- Sheet for the stator stack of an eight-pole, three-phase servo motor with 43 N m peak torque and 5,000 rpm top speed.
- The stack is 120 mm long and is shrunk into an aluminium housing bored 125 H7, but 125.04 H7 over the 38 mm of the stack nearest the shaft end. It needs at least 0.18 mm of interference.
- The rotor turns inside it and measures 87 mm over its tape; at least 0.4 mm of air is needed on each side.
- Flux is 2.33 mWb a pole, with about 0.74 T in the gap under the magnets.
- Twelve coils span one pole each, so 24 slots hold one coil side apiece: 54 wires of 0.85 mm copper, plus a 0.25 mm liner and a closing wedge.
- The wires are drawn in through the slot mouths.
- Wanted: 8,000 stacks a year, about 1.9 million sheets at usual thickness.

Eight poles at 5,000 rpm turn the flux at 333 Hz, so the stack is built from 0.5 mm M400-50A, 240 sheets bonded with baked varnish. A progressive die punches slots and bore, then blanks the ring.

The outside is 125.25 mm, limited to 125.22 to 125.33, which keeps 0.18 mm of fit in the largest 125 H7 bore. The 38 mm in the wider bore keep only 125.22 − 125.08 = 0.14 mm, 0.04 mm short of the need. Heating to 120 °C takes 0.14 mm, so the other 82 mm must then hold alone, with 0.04 mm left: 1,000 N m × 0.04 / 0.11 × 82 / 120 = 250 N m, against a peak of 43 N m. The need still stands, so the sheet must change: drawn at 125.29 mm and limited to 125.26 to 125.33, it keeps 125.26 − 125.08 = 0.18 mm in the wider bore too. The upper limit stays, so the tightest fit, and with it the highest stress in the housing, does not rise; the die must hold a band of 0.07 mm in place of 0.11 mm. The 88 mm bore leaves 0.5 mm of air to the rotor.

Teeth are 5.6 mm wide with parallel sides, so the flux density is even along them: 0.74 × 11.5 / 5.6 = 1.5 T. Behind the slots 6.1 mm of yoke carries half a pole's flux, 1.17 mWb / (6.1 × 120 mm²) = 1.6 T; harmonics bring it to an estimated 1.7 T.

That leaves pear-shaped slots of about 78 mm² with round bottoms, 39% filled by 30.6 mm² of copper. The mouths are 2.6 mm wide: the wires pass a few at a time, and the lips beside them hold the wedge.

CAD program (CadQuery, mm):

```python
"""Stator lamination."""

import math
import cadquery as cq

BORE = 125
SHEET_T = 0.5
SHRINK_FIT = 0.25  # 0.11 is left with housing and stack at 120 C, and holds 1000 N m; 100 MPa in the cold housing
STATOR_D, STATOR_BORE = BORE + SHRINK_FIT, 88
SLOTS, TOOTH_W, SLOT_MOUTH, SLOT_START, SLOT_END = 24, 5.6, 2.6, 45.2, 56.5
SLOT_ANGLE = 360 / SLOTS


def tan(degrees):
    return math.tan(math.radians(degrees))


def polar(radius, degrees):
    return radius * math.cos(math.radians(degrees)), radius * math.sin(math.radians(degrees))


def slot_bottom():
    """Centre and radius of a slot's round bottom, between teeth with parallel sides."""
    lean = math.sin(math.radians(SLOT_ANGLE / 2))
    centre = (SLOT_END + TOOTH_W / 2) / (1 + lean)
    return centre, SLOT_END - centre


def pear(start, centre, radius):
    """A slot along X; its narrow end is flat."""
    dx, dy = polar(radius, 90 + SLOT_ANGLE / 2)
    mouth = dy - (centre + dx - start) * tan(SLOT_ANGLE / 2)
    return (
        cq.Workplane("XY")
        .moveTo(centre + dx, dy)
        .lineTo(start, mouth)
        .lineTo(start, -mouth)
        .lineTo(centre + dx, -dy)
        .threePointArc((centre + radius, 0), (centre + dx, dy))
        .close()
    )


slot = pear(SLOT_START, *slot_bottom()).extrude(SHEET_T).val()
slots = (
    cq.Workplane("XY")
    .polarArray(0, SLOT_ANGLE / 2, 360, SLOTS)
    .eachpoint(lambda loc: slot.moved(loc))
)
mouths = (
    cq.Workplane("XY")
    .polarArray(STATOR_BORE / 2, SLOT_ANGLE / 2, 360, SLOTS)
    .rect(4, SLOT_MOUTH)
    .extrude(SHEET_T)
)

sheet = (
    cq.Workplane("XY")
    .circle(STATOR_D / 2)
    .circle(STATOR_BORE / 2)
    .extrude(SHEET_T)
    .cut(slots)
    .cut(mouths)
)

result = sheet
```
